A camera mast's drive fills a box that is open at the rear, and its motor sticks out through that opening in an aluminium can; this part closes the box round the can and holds it. With x across from the box's middle and z up from its underside, the rear face is 110 × 110 mm; its right wall is 11 mm thick, floor and roof 6 mm and the left wall 3 mm, and everything left of x = -22 is a separate cap that is drawn off to the left for service. The can's axis is at x = 21, z = 80, and it has a spigot 52.94 mm in diameter and 4 mm long, to be bonded in, then a 57 mm collar, and ends 105 mm behind the collar's seat; it stands in the rain and may be shoved there with 100 N, on 30 robots a year.

The plate covers the whole 110 × 110 mm rear face. It is 4 mm thick, which matches the can's spigot. I mill it from 6061-T6, because the can needs a true bore: 53 mm leaves 0.06 mm on the diameter for adhesive. The bore's outer edge is chamfered, and the collar rests on the face around it, so a push from behind does not load the bond alone.

Four M3 screws hold the plate, two in the thick right wall and one each in floor and roof at x = -4. All lie right of x = -22, so the cap can be drawn off with the back in place. The price is that the left end is held only by the plate's stiffness. Against the rain the joint needs sealant all round the rear face, there most of all, and under the screws' heads.

A 100 N shove at the can's end makes 10.5 N m. It pulls hardest on the screws when it is toward the right: the plate then tips about its right edge, only 59 mm from the two screws at x = -4. That is about 180 N, little for an M3 even if one of them took it all.

The part in CadQuery (millimetres):

```python
"""Shoulder back."""

import cadquery as cq

CLEAR = {2: 2.4, 2.5: 2.9, 3: 3.4, 4: 4.5, 5: 5.5, 6: 6.6, 8: 9}
LEAD_IN = 0.5  # chamfer on seats, spigots and shaft ends

BLOCK = 23  # half the carrier's section, and the worm's height
CENTRES = 2 * 30 / 2 + 22 / 2  # wheel's pitch radius and worm's pitch radius
BOX_HALF = 55
BOX_BACK = 48
BOX_H = 110
BOX_WALL = 11
BOX_FLOOR = 6
SHOULDER_Z = 39
BOX_FACE = BOX_HALF - BOX_WALL
BACK_SCREWS = [(BOX_FACE + BOX_WALL / 2, 20), (BOX_FACE + BOX_WALL / 2, 52), (-4, BOX_FLOOR / 2), (-4, BOX_H - BOX_FLOOR / 2)]
CAN_D = 53
BACK_T = 4
CAN_AT = (BOX_FACE - BLOCK, SHOULDER_Z + CENTRES)

back = (
    cq.Workplane("XY", origin=(0, BOX_BACK, 0))
    .box(2 * BOX_HALF, BACK_T, BOX_H, centered=(True, False, False))
    .copyWorkplane(cq.Workplane("XZ", origin=(0, BOX_BACK, 0)))
    .pushPoints(BACK_SCREWS)
    .hole(CLEAR[3])
    .pushPoints([CAN_AT])
    .hole(CAN_D)
)

# lead-in of the can's bore, on the outside
back = back.faces(">Y").edges(cq.selectors.RadiusNthSelector(-1)).chamfer(LEAD_IN)

result = back
```
